- Runs across a robot's wrist. It is fixed in the tilting body and carries a loose bevel gear on one side.
- Datum: middle of the wrist; mm along the shaft.
- Fixed in a 20 mm bore at +26 to +50; beyond +50 the hole is 15 mm.
- Ball bearings 12 × 21 × 5 at both ends, outer faces at ±71.
- The bevel gear starts at −15 and turns on needle bearings without inner rings, for 12 mm, at −19 to −29 and −53 to −63.
- Brake stop: 4.2 kN at −19 and 1.2 kN at −58, at worst in the same direction.
- A screw head stands 11.7 mm from the axis at the middle.
- The mating bevel gear turns square to the shaft. Its teeth pass 10.38 mm from the axis, at 13.5 to 16.2 mm on each side of the middle.
- Grease.
- 800 a year.

The needles roll on the shaft itself, so it needs a hard, ground surface over a tough core: 16MnCr5, case hardened.

The journals are 12 mm, as the bearings ask. At that thickness the shaft would be too weak where it leaves its bore, so the middle is 20 mm. The mating bevel gear allows hardly more: 0.37 mm stays free under its teeth, and 1.7 mm at the screw head.

If the end bearing carried nothing, the moment at the bore would be 4.2 × 45 + 1.2 × 84 = 290 N m, or 370 MPa in the 20 mm body. The bearing takes a share, so the true value is lower.

The thick part runs right up to the bevel gear, to −14.9. On the same assumption the 12 mm journal has 4.2 × 4.1 + 1.2 × 43.1 = 69 N m there, or about 410 MPa. So the step gets a 1.5 mm fillet, and a stop test must prove it. The body is 20.03 mm for a press fit and stops on its shoulder at +50.

CAD program (OpenSCAD, mm):

```openscad
// Tilt shaft.

$fn = 96;
PRESS = 0.03;
SHAFT_END_BEARING_WIDTH = 5;  // 6801
WRIST_RIM = 66;
SHAFT_STOP = 50;
SHAFT_BODY = 20;
DRIVE_BEVEL_FRONT = 15;
NEEDLE_BORE = 12;
TILT_SHAFT_END = WRIST_RIM + SHAFT_END_BEARING_WIDTH;

lead = 0.7;
root = 1.5;

journal_r = NEEDLE_BORE / 2;
body_r = (SHAFT_BODY + PRESS) / 2;
body_start = 0.1 - DRIVE_BEVEL_FRONT;

// Points of a quarter arc, clockwise from the angle start.
function quarter(centre, r, start) =
    let (steps = $fn / 4)
    [for (i = [0 : steps])
        let (a = start - 90 * i / steps)
        centre + r * [cos(a), sin(a)]];

rotate_extrude()
    polygon(concat(
        [
            [0, -TILT_SHAFT_END],
            [journal_r - lead, -TILT_SHAFT_END],
            [journal_r, -TILT_SHAFT_END + lead]
        ],
        quarter([journal_r + root, body_start - root], root, 180),
        [
            [body_r - lead, body_start],
            [body_r, body_start + lead],
            [body_r, SHAFT_STOP - lead],
            [body_r - lead, SHAFT_STOP]
        ],
        quarter([journal_r + root, SHAFT_STOP + root], root, 270),
        [
            [journal_r, TILT_SHAFT_END - lead],
            [journal_r - lead, TILT_SHAFT_END],
            [0, TILT_SHAFT_END]
        ]
    ));
```
